Two suspension arms of a delivery robot swing on one fixed cross shaft, a few degrees either way, all day. Please design the shaft.

All distances are from the robot's middle plane, the same on both sides. Each arm is centred at 158 mm. It has lined bushes with a 16.04 mm bore and 24 mm flanges, and measures 59.6 mm over the flanges. It should float sideways by no more than about 0.5 mm. Outside each arm stands a post 20 mm thick with its inner face at 188 mm and a 12 H7 bore. The posts hold the shaft, which must not turn or creep.

Each arm loads the shaft with up to 750 N; count double for sills. It works indoors, with some damp from floor cleaning. We build 150 a year.

One shaft through both arms keeps them on a common line, so I make it in one piece, 415 mm long.

With 1,500 N at 158 mm and the post's middle at 198, the bending moment is 1,500 x 40 = 60 N m. On the 15.96 mm journal that is 60,000 / 399 = 150 MPa, which C45 carries without hardening.

The middle stays 20 mm thick. Its shoulders at 128 mm leave 60 mm up to the post, so each arm floats by 0.4. The ends step down to 11.96 mm for the posts. They stop 0.5 mm short of the posts' outer faces, so that an M6 screw and washer in each end clamps the post against the journal's shoulder. That keeps the shaft from turning.

It is turned from bright bar, and the journals are ground because the bush linings run on them. Bare C45 would rust in the damp and its journals would then wear the linings, so the shaft is blackened and oiled after grinding.

The model, in CadQuery:

```python
"""Rocker shaft."""

import math
import cadquery as cq

POST_D = 20
POST_X = 198
FIT = 0.04
ROCKER_W = 57.6
PIVOT_BAR = 20
PIVOT_D = 16
SPIGOT_D = 12
PIVOT_PLAY = 0.4
BUSH_FLANGE = (24, 1)


def tap_depths(size, depth):
    """Length of full thread, tap drill, and depth of that drill for a blind thread."""
    pitch = {3: 0.5, 4: 0.7, 5: 0.8, 6: 1, 8: 1.25}[size]
    return depth, round(size - pitch + 0.01, 1), depth + math.ceil(2.5 * pitch)


def tapped(z, size, depth):
    """Blind thread down from z, with the point of a 140 degree drill."""
    depth, drill, drilled = tap_depths(size, depth)
    point = drill / 2 / math.tan(math.radians(70))
    return turned([(0, z), (size, z), (size, z - depth), (drill, z - depth),
                   (drill, z - drilled), (0, z - drilled - point)])


def turned(profile):
    """A round piece about z, from (diameter, z) points."""
    return (
        cq.Workplane("XZ")
        .polyline([(d / 2, z) for d, z in profile])
        .close()
        .revolve(360, (0, 0, 0), (0, 1, 0))
    )


JOURNAL_END = POST_X - POST_D / 2
JOURNAL_START, SPIGOT_END = JOURNAL_END - ROCKER_W - 2 * BUSH_FLANGE[1] - PIVOT_PLAY, JOURNAL_END + POST_D - 0.5
PIVOT_PROFILE = [(PIVOT_BAR, JOURNAL_START), (PIVOT_D - FIT, JOURNAL_START), (PIVOT_D - FIT, JOURNAL_END - 0.5), (PIVOT_D - FIT - 1, JOURNAL_END),
                 (SPIGOT_D - FIT, JOURNAL_END), (SPIGOT_D - FIT, SPIGOT_END - 1), (SPIGOT_D - FIT - 2, SPIGOT_END)]
PIVOT_TAP = 14

shaft = turned([(0, -SPIGOT_END), *[(d, -z) for d, z in PIVOT_PROFILE[::-1]], *PIVOT_PROFILE, (0, SPIGOT_END)])
thread = tapped(SPIGOT_END, 6, PIVOT_TAP)

result = shaft.cut(thread).cut(thread.mirror("XY"))
```
